The power receptacle of a servo motor needs a sealed housing on top of the rear bracket. Origin: the receptacle's axis on the bracket's pad; x across, y toward the shaft end, z up.

- Pad: x ±29, y -22.1 to 4.8. Ahead of it the frame's top lies at z = -4.
- Four M3 socket screws into the pad at x ±25.5, y 0.3 and -19.2, reached from above.
- Window in the pad for leads and a plug: x -15 to 18, y -16.8 to -2.
- Gasket round the window: 43.6 x 23.4 mm, 3.2 mm wide, 1 mm thick, squeezed to 0.8, centred at y -8.85.
- Receptacle: 35 mm square flange, four M3 screws on a 27 mm square, body 25 mm wide and 8 mm deep below it, solder cups to 12 mm. A gasket under the flange, 1 mm thick, is squeezed to 0.8. The flange's underside may lie up to z = 22.3, where the receptacle's top reaches the motor's full height.
- Room for the slack of four 1.7 mm leads.
- IP67; 20,000 a year.

The receptacle's axis lies near the pad's front edge, so over a third of its flange has to hang over the frame. I make a low foot on the pad and a tower that overhangs it, as one die-casting in A380.

The tower starts 36.2 mm wide and draft brings it to 35 mm at the top, just the receptacle's flange. It is 21.5 mm high, which with the 0.8 mm of the receptacle's gasket puts the flange just at its limit of 22.3 mm, and leaves depth below the solder cups for the leads to bend. A skirt reaches 3.3 mm below the pad and clears the frame by 0.7 mm.

Two cores meet inside: a round one of 28.5 mm from above, and a flat one from below, 32 mm wide, that opens over the window. Together they give the leads their room. A recess 0.8 mm deep sets the gasket's squeeze, with the foot hard on the pad. The four screws sit on spot faces 3.8 mm high, open to the foot's corners. Foot, top and these seats are milled.

The part in build123d (millimetres):

```python
"""Terminal box."""

from functools import cache
from math import radians, tan
from build123d import *

FRAME_REAR = 75
BRACKET_BACK = 102.3
STOCK = 0.6
DRAFT = 1.5
CORE_DRAFT = 3
PIN_DRAFT = 2
POWER_Z = 79.8
PAD_W = 58
BOX_SCREW_PITCH, BOX_SCREW_Z = 51, (79.5, 99)
FOOT_H, SEAT_H, SEAT_SIZE, SEAT_CORNER_R = 6, 3.8, 7, 3.2
STEP_H, TOWER_H, TOWER_W, TOWER_BULGE, SKIRT_H = 10.5, 21.5, 36.2, 1.5, 3.3
BOX_BLEND_R, BOX_EDGE_R = 1.5, 0.8
BOX_BORE = 28.5
BOX_ROOM_W = 32
BOX_GASKET = (43.6, 23.4)
GASKET_WEB = 3.2
GASKET_GAP = 0.8
MS_HOLES = 27


def lean(height, angle):
    """What a drafted wall gains over its height."""
    return height * tan(radians(angle))


def square(pitch):
    return [(x * pitch / 2, y * pitch / 2) for x, y in ((1, 1), (-1, 1), (-1, -1), (1, -1))]


BOX_SCREWS = [(side * BOX_SCREW_PITCH / 2, POWER_Z - z) for side in (-1, 1) for z in BOX_SCREW_Z]  # in the box's frame


def level(z):
    return Plane.XY.offset(z)


def outline(points, plane=Plane.XY):
    """A closed sketch through points; a third number rounds that corner."""
    with BuildSketch(plane) as sketch:
        with BuildLine():
            Polyline(*[p[:2] for p in points], close=True)
        make_face()
        for x, y, radius in [p for p in points if len(p) == 3]:
            fillet(sketch.vertices().sort_by_distance((x, y, 0))[0], radius)
    return sketch.sketch


def mirrored(half):
    """The points of one side, followed by those of the other."""
    return half + [(-p[0], *p[1:]) for p in half[::-1]]


def section(points):
    """Half a section through the axis, as (radius, z), for a revolve."""
    return outline(points, Plane.XZ)


def cones(places, diameter, z0, z1, angle):
    """Drafted bosses or core pins: diameter at z0, growing toward z1."""
    with BuildPart() as part:
        with Locations(*places):
            add(revolved([(0, z0), (diameter / 2, z0), (diameter / 2 + lean(abs(z1 - z0), angle), z1), (0, z1)]))
    return part.part


def revolved(points):
    with BuildPart() as part:
        revolve(section(points), Axis.Z)
    return part.part


def tapped_hole(size, pitch, tap_depth, drill_depth, point=True):
    """A blind tapped hole from z = 0 downward, with its deeper core hole."""
    r, core = size / 2, (size - pitch) / 2
    return revolved([(0, 0), (r, 0), (r, -tap_depth), (core, -tap_depth), (core, -drill_depth),
                     (0, -drill_depth - (lean(core, 31) if point else 0))])


FOOT_FRONT, FOOT_BACK = POWER_Z - FRAME_REAR, POWER_Z - BRACKET_BACK
FOOT_MID = (FOOT_FRONT + FOOT_BACK) / 2
TOWER_TAP_DEPTH, TOWER_DRILL_DEPTH = 7.2, 8.5


def tower_outline(z, back):
    half = TOWER_W / 2
    with BuildSketch(level(z)) as sketch:
        with BuildLine():
            Polyline((-half, half), (-half, back), (half, back), (half, half))
            ThreePointArc((half, half), (0, half + TOWER_BULGE), (-half, half))
        make_face()
        fillet(sketch.vertices(), 2)
    return sketch.sketch


def box_room():
    """The hollow over the bracket's window, and the recess for the gasket round it."""
    with BuildPart() as part:
        with BuildSketch(level(-STOCK)):
            with Locations((0, FOOT_MID)):
                RectangleRounded(BOX_GASKET[0] + 0.8, BOX_GASKET[1] + 0.8, 2.4)
        extrude(amount=STOCK + GASKET_GAP, taper=5)
        with BuildSketch(level(GASKET_GAP)):
            with Locations((0, FOOT_MID)):
                RectangleRounded(BOX_ROOM_W, BOX_GASKET[1] - 2 * GASKET_WEB, 2.5)
        extrude(amount=STEP_H - GASKET_GAP - 3, taper=CORE_DRAFT + 1)
    return part.part


def skirt_cores():
    """Holes from below that thin the tower's front corners."""
    return cones(square(MS_HOLES + 1)[:2], 3.4, 9, -SKIRT_H, CORE_DRAFT)


def box_seats():
    """Spot faces under the four screws, open to the corners of the foot."""
    with BuildSketch(level(SEAT_H)) as sketch:
        for x, y in BOX_SCREWS:
            with Locations((x + 2 * (1 if x > 0 else -1), y + 2 * (1 if y > FOOT_MID else -1))):
                RectangleRounded(SEAT_SIZE + 4, SEAT_SIZE + 4, SEAT_CORNER_R)
    return sketch.sketch


@cache
def box_casting():
    top = TOWER_H + STOCK
    wall = lambda half, z: half - lean(z + STOCK, DRAFT)
    hat = [(PAD_W / 2, -STOCK), (wall(PAD_W / 2, FOOT_H), FOOT_H), (wall(TOWER_W / 2, FOOT_H), FOOT_H, BOX_BLEND_R), (wall(TOWER_W / 2, top), top)]
    stair = [(FOOT_BACK, -STOCK), (FOOT_FRONT, -STOCK), (wall(FOOT_FRONT, top), top), (-wall(TOWER_W / 2, top), top),
             (-wall(TOWER_W / 2, STEP_H), STEP_H, BOX_BLEND_R), (-wall(-FOOT_BACK, STEP_H), STEP_H, BOX_BLEND_R)]
    with BuildPart() as part:
        extrude(outline(mirrored(hat), Plane.XZ), PAD_W, both=True)
        extrude(outline(stair, Plane.YZ), PAD_W, both=True, mode=Mode.INTERSECT)
        fillet([e for e in part.edges() if abs(e.center().X) > 1 and 0 < e.center().Z < top - 1 and e.center().Y < 0 and
                (abs(e.center().X) > PAD_W / 2 - 1 or e.center().Y < FOOT_MID - 1)], BOX_EDGE_R)
        extrude(tower_outline(-STOCK, FOOT_MID), top + STOCK, taper=DRAFT)
        extrude(tower_outline(-STOCK, FOOT_FRONT + 1), STOCK - SKIRT_H, taper=CORE_DRAFT)
        add(cones([(0, 0)], BOX_BORE, 2.6, top, PIN_DRAFT), mode=Mode.SUBTRACT)
        add(box_room(), mode=Mode.SUBTRACT)
        add(skirt_cores(), mode=Mode.SUBTRACT)
    return part.part


with BuildPart() as part:
    add(box_casting())
    split(bisect_by=level(TOWER_H), keep=Keep.BOTTOM)
    with Locations((0, FOOT_FRONT + 0.6, 0)):
        Box(70, 40, 2, align=(Align.CENTER, Align.MAX, Align.MAX), mode=Mode.SUBTRACT)
    extrude(box_seats(), FOOT_H, mode=Mode.SUBTRACT)
    with Locations(*BOX_SCREWS):
        Hole(3.4 / 2)
    with Locations(*[(x, y, TOWER_H) for x, y in square(MS_HOLES)]):
        add(tapped_hole(3, 0.5, TOWER_TAP_DEPTH, TOWER_DRILL_DEPTH), mode=Mode.SUBTRACT)

result = part.part
```
